We need 10,000 lids a year, two for each drone, to close its left and right lamp bowls. One design must serve both sides.

Measure from the bowl's axis, with y aft and heights from the drone's centre. The bowl's rim is at z −16.5, 17 mm in outer radius and 16.2 inside. A screw column in the bowl ends at z −15.1. A post 6.4 mm across stands over it at z −14.3, and an M2 screw joins the two through the lid. The post lies 2.8 mm from the axis, toward +x on the right bowl and toward −x on the left.

A lamp board stands upright in slots in the bowl, its front at y −11.8 and its top edge at z −19.3. It must not rise in a knock. Motor fittings above come down to z −11.5.

The lid is clamped between post and column, so it needs no fastening of its own. The gap between them sets its middle at 0.8 mm, and I keep about that wall throughout. It is moulded in PA6, which stands being clamped and knocked.

A spigot reaches 1.4 mm into the bowl with 0.1 mm of play and centres the lid. The middle is a shallow dish on which the post stands. Around it the top rises to z −13.3, which leaves 1.8 mm under the motor fittings, and then slopes down to the rim.

Turning the lid half round moves its 2.6 mm screw hole from +x to −x, and so it fits both bowls. The board is always ahead, however, so I add two fingers, one ahead and one behind. Whichever is in front ends 0.1 mm above the board and keeps it in its slots.

The part in CadQuery (millimetres):

```python
"""Pod lid. The same on both sides, turned half round; one of its fingers keeps the lamp board down."""

from math import cos, radians, sin
import cadquery as cq

DRAFT = 1
POD_WALL = 0.8
CLEAR_D = 2.4
SIDES = (1, -1)
ROTOR_X, ROTOR_Y = 56, 28
SPOKES = (-20, 50)
POST_R = 18.1
POD_X, POD_Y, POD_R, POD_SEAM = 47, -45, 17, -16.5
LID_TOP, LID_R, DISH_R, DISH_Z = -13.3, 13.6, 10.6, -14.3
BAR_Z = -22.3
BAR_BOARD, BAR_BOARD_Y = (15, 6, 1), -10.8


def polar(radius, angle):
    """A place at that angle from straight ahead, toward +X."""
    return cq.Vector(radius * sin(radians(angle)), -radius * cos(radians(angle)), 0)


def post_place():
    """From the front right motor."""
    return polar(POST_R, SPOKES[0])


def pod_post():
    """The post's place from the right pod's axis."""
    return post_place() + cq.Vector(ROTOR_X - POD_X, -ROTOR_Y - POD_Y, 0)


spigot = POD_R - POD_WALL - 0.1
lid = (
    cq.Workplane("XZ")
    .polyline([
        (0, DISH_Z), (DISH_R - 0.4, DISH_Z), (DISH_R, LID_TOP), (LID_R, LID_TOP),
        (POD_R - 0.03, POD_SEAM + 0.7), (POD_R, POD_SEAM), (spigot, POD_SEAM), (spigot - 0.03, POD_SEAM - 1),
        (spigot - 0.35, POD_SEAM - 1.4), (spigot - POD_WALL, POD_SEAM - 1.4),
        (spigot - POD_WALL - 0.05, POD_SEAM + 0.7), (LID_R - 0.4, LID_TOP - POD_WALL),
        (DISH_R + 0.65, LID_TOP - POD_WALL), (DISH_R + 0.2, DISH_Z - POD_WALL), (0, DISH_Z - POD_WALL),
    ])
    .close()
    .revolve(360, (0, 0, 0), (0, 1, 0))
)

finger_top = LID_TOP - 0.8
finger_end = BAR_Z + BAR_BOARD[1] / 2 + 0.1
for side in SIDES:
    finger = (
        cq.Workplane("XY", origin=(0, side * (BAR_BOARD_Y - 0.5), finger_top))
        .rect(4, 1.2)
        .extrude(finger_end - finger_top, taper=DRAFT)
    )
    lid = lid.union(finger)

post_hole = (
    cq.Workplane("XY", origin=(pod_post().Length, 0, DISH_Z))
    .circle((CLEAR_D + 0.2) / 2)
    .extrude(-2)
)
result = lid.cut(post_hole)
```
